The round ABS skirt of a litter robot must come off for service, with no screw visible from the side. Five of these join it to the base plate.

Datum: the base plate's flat underside, on the axis of an M4 thread, 192 mm from the robot's centre.
- Skirt's inner face: radius 205.5 at the datum, leaning in to 202.9 at 7 mm below. It ends 8 mm below the datum.
- The screw goes in from below and needs at least 4 mm of thread in the plate; M4 × 12 button heads are in stock.
- The plate's edge is at radius 203.
- Load: 100 N on each in any direction, from kicks.
- Wet floors. 1,000 pieces a year.

With the skirt in ABS, a lug in ABS can be solvent-cemented to its inside and leave the outer face clean. That decides the material. The outline is a plain block with one curved, leaning face, which a filament printer makes flat on its bed without a tool.

It is 7 thick: it fills the space under the plate and ends 1 above the skirt's edge. The hole is 4.5, so the skirt can be shifted slightly before it is tightened. The button head is 2.2 high, so under a plain hole it would stand 1.2 below the skirt's edge and show from the side. The hole therefore has a counterbore from below, 9 wide and 1.5 deep: the head ends 0.3 above the edge, and an M4 × 12 screw has 6.5 in the plate, which is 8 thick. Printed on its upper face, the lug needs no support in the counterbore.

The outer face follows the skirt's curve and lean with 0.15 left for cement. At 36 wide and 7 high it offers about 250 mm² of bond, so 100 N in shear is 0.4 MPa. Toward the robot's centre the block tapers and ends 8 beyond the screw's axis, since only the screw's seat is needed there. The skirt is round, so the same lug fits all five places.

CAD program (CadQuery, mm):

```python
"""Skirt lug. Bonded into the skirt; z = 0 under the base plate, on its screw."""

import math
import cadquery as cq

FLANK_ARC = (241, 432, 3100)
WALL = 4
SKIRT_Z = 36
KNEE_Z = 110
KNEE_R = 300
PLATE_Z = 44
SKIRT_LUG_R = 192
LUG_BOND = 0.15
SINK_D, SINK_DEEP = 9, 1.5  # hides the screw's head above the skirt's edge
CLEAR = {3: 3.4, 4: 4.5, 5: 5.5, 6: 6.6}  # ISO 273, medium


def sin(a):
    return math.sin(math.radians(a))


def cos(a):
    return math.cos(math.radians(a))


def radius_at(arc, z, inset=0.0):
    r, top, bend = arc
    return r - bend + math.sqrt((bend - inset) ** 2 - (z - top) ** 2)


KNEE_LEAN = math.degrees(math.asin((FLANK_ARC[1] - KNEE_Z) / FLANK_ARC[2]))
KNEE_ARC = (radius_at(FLANK_ARC, KNEE_Z) + KNEE_R * (1 - cos(KNEE_LEAN)), KNEE_Z + KNEE_R * sin(KNEE_LEAN), KNEE_R)


def barrel(arc, inset, z0, z1):
    """The skirt's body between two heights, inset from its outer face."""
    middle = (z0 + z1) / 2
    return (
        cq.Workplane("XZ")
        .moveTo(0, z0)
        .lineTo(radius_at(arc, z0, inset), z0)
        .threePointArc((radius_at(arc, middle, inset), middle), (radius_at(arc, z1, inset), z1))
        .lineTo(0, z1)
        .close()
        .revolve(360, (0, 0, 0), (0, 1, 0))
    )


inside = barrel(KNEE_ARC, WALL + LUG_BOND, SKIRT_Z - 5, KNEE_Z).translate((0, SKIRT_LUG_R, -PLATE_Z))

result = (
    cq.Workplane("XY")
    .polyline([(-18, -20), (18, -20), (18, -6), (8, 8), (-8, 8), (-18, -6)])
    .close()
    .extrude(-(PLATE_Z - SKIRT_Z - 1))
    .edges("|Z and >Y")
    .fillet(5)
    .intersect(inside)
    .faces("<Z")
    .workplane(origin=(0, 0, 0))
    .cboreHole(CLEAR[4], SINK_D, SINK_DEEP)
)
```
